An M16 bolt joins two welded halves of a crane-like arm. It passes crosswise through a hollow upright, and through a plate on either side of it. Tightened as it is, the bolt would crush the tube and bend the plates. Design the part that prevents this.

- The upright is rectangular tube, 50.8 mm wide where the bolt crosses, with 4 mm walls.
- The plates' inner faces are 60.7 mm apart, with the upright midway between them.
- The plates have 18 mm holes for the bolt.
- The bolt may be tightened to about 70 kN.
- The part stays in the upright when the halves are taken apart.
- Quantity: 200 a year.

The clamping force needs a straight path from plate to plate, so a thick sleeve runs right through the upright. Drawn tube in S235, 28.6 mm outside with 5.5 mm walls, has 399 mm² of section. At 70 kN that is 176 MPa, and 215 on the chamfered end faces, below the yield of 235. The bore comes out at 17.6 mm and passes the M16 bolt freely.

The only machining is chamfering the ends and facing them to length, 60.7 mm, and that length matters: it fills the fork, so the plates are clamped flat.

It stands out of the upright by 5 mm on each side. That gives room for a 3 mm weld fillet round it that the plates don't touch. The welds hold it in place when the bolt is drawn. The ends have 0.5 mm chamfers, so the bolt enters easily.

The part in FreeCAD (millimetres):

```python
"""Bolt sleeve. Fills the gap between the two plates, so that the M16 bolt clamps them without bending them. It stands 5 out of the upright, for 3 mm fillets."""

import FreeCAD as App
import Part
from FreeCAD import Vector

LEAD_IN = 0.5
ROOT_GAP = 0.2
LOWER_ARM_W = 60.325
EAR_FORK = LOWER_ARM_W + 2 * ROOT_GAP
BOLT_SLEEVE_D = 28.575
BOLT_SLEEVE_WALL = 5.5
bore = BOLT_SLEEVE_D - 2 * BOLT_SLEEVE_WALL
outside = BOLT_SLEEVE_D
length = EAR_FORK
edge = LEAD_IN

sleeve = Part.makeCylinder(outside / 2, length)
sleeve = sleeve.cut(Part.makeCylinder(bore / 2, length + 2, Vector(0, 0, -1)))
if edge:
    sleeve = sleeve.makeChamfer(edge, [e for e in sleeve.Edges if isinstance(e.Curve, Part.Circle)])

result = sleeve
Part.show(result)
```
